Halfway up the wall of a wire basket runs this ring, which keeps goods from 30 mm across inside and gives the hand something to pull at the front. Heights are from the cabinet floor, the rest from the middle of the plan. The 4.5 mm wires below and above it have their axes at z = 23.5 and 80 mm, with sides at x = ±141.5 and back at y = 207.5. Six 4.2 mm uprights touch it from inside at x = ±137.15, y = 0 and ±140. At the front, two 4.5 mm posts at x = ±84, y = -207.5 stand before it, with a 4.5 mm bar between them at z = 60. The pull reaches 100 N, and nothing may stand higher than 100 mm. Damp air; 60,000 a year.

One wire does both jobs. At z = 51 the ring leaves gaps of 23 mm below and 24.5 mm above, both under 30 mm. Under the handle's bar, at z = 60, 32 mm stays open. That misses the 30 mm by 2, so the bar's designer is asked to bring it down to z = 57, which leaves 29 mm. The ring needs no change for this: the bends at the feet of its legs lie in the legs' own plane, so they still touch the bar. The figures below are for the bar at z = 57. The ring's front runs at y = -203, touching the posts from behind.

At x = ±64 the front rises to z = 82 as a handle, with 123.5 mm clear between its legs and 20.5 mm above the bar for the fingers. The legs touch the bar from behind, so a pull presses them against it.

The wire is S355, 4.5 mm thick. 100 N over 80 mm of hand bends the handle with 50 x (64 - 20) = 2200 N·mm, or 246 MPa, against a yield of 355. Above the bar each leg sees 50 x 25 = 1250 N·mm, or 140 MPa.

It is bent on a wire former, with radii of 14 mm at the handle's top and 8 mm elsewhere, and butt welded in the middle of the back. Chrome plating follows on the welded basket.

The model, in CadQuery:

```python
"""Middle ring. Its front rises as the handle."""

import math

import cadquery as cq

WIRE = 4.5  # rim, ring, frame and tie bar
WIDTH, DEPTH = 283, 415
SIDE, FRONT, BACK = WIDTH / 2, -DEPTH / 2, DEPTH / 2
RING_Z = 51
HANDLE_Z = 82
CORNER_R, ARCH_R, FOOT_R = 8, 14, 8
HANDLE_X = 64


def both_sides(half):
    """The centre line of a bent piece, as (corner, bend radius), mirrored about x = 0."""
    return [((-x, y, z), r) for (x, y, z), r in reversed(half)] + half


RING_PATH = both_sides([
    ((HANDLE_X, FRONT + WIRE, HANDLE_Z), ARCH_R), ((HANDLE_X, FRONT + WIRE, RING_Z), FOOT_R),
    ((SIDE, FRONT + WIRE, RING_Z), CORNER_R), ((SIDE, BACK, RING_Z), CORNER_R)])  # butt welded at the back


def centre_line(path):
    """The closed wire through square corners, each rounded to its bend radius."""
    corners = [cq.Vector(*p) for p, r in path]
    bends = []
    for i, (_, r) in enumerate(path):
        corner = corners[i]
        before = (corners[i - 1] - corner).normalized() * r
        after = (corners[(i + 1) % len(corners)] - corner).normalized() * r
        middle = corner + (before + after) * (1 - math.sqrt(0.5))
        bends.append((corner + before, middle, corner + after))

    edges = []
    for i, (start, middle, end) in enumerate(bends):
        edges.append(cq.Edge.makeLine(bends[i - 1][2], start))
        edges.append(cq.Edge.makeThreePointArc(start, middle, end))
    return cq.Wire.assembleEdges(edges)


line = centre_line(RING_PATH)

result = (
    cq.Workplane("YZ", origin=(SIDE - CORNER_R, BACK, RING_Z))
    .circle(WIRE / 2)
    .sweep(cq.Workplane(obj=line))
)
```
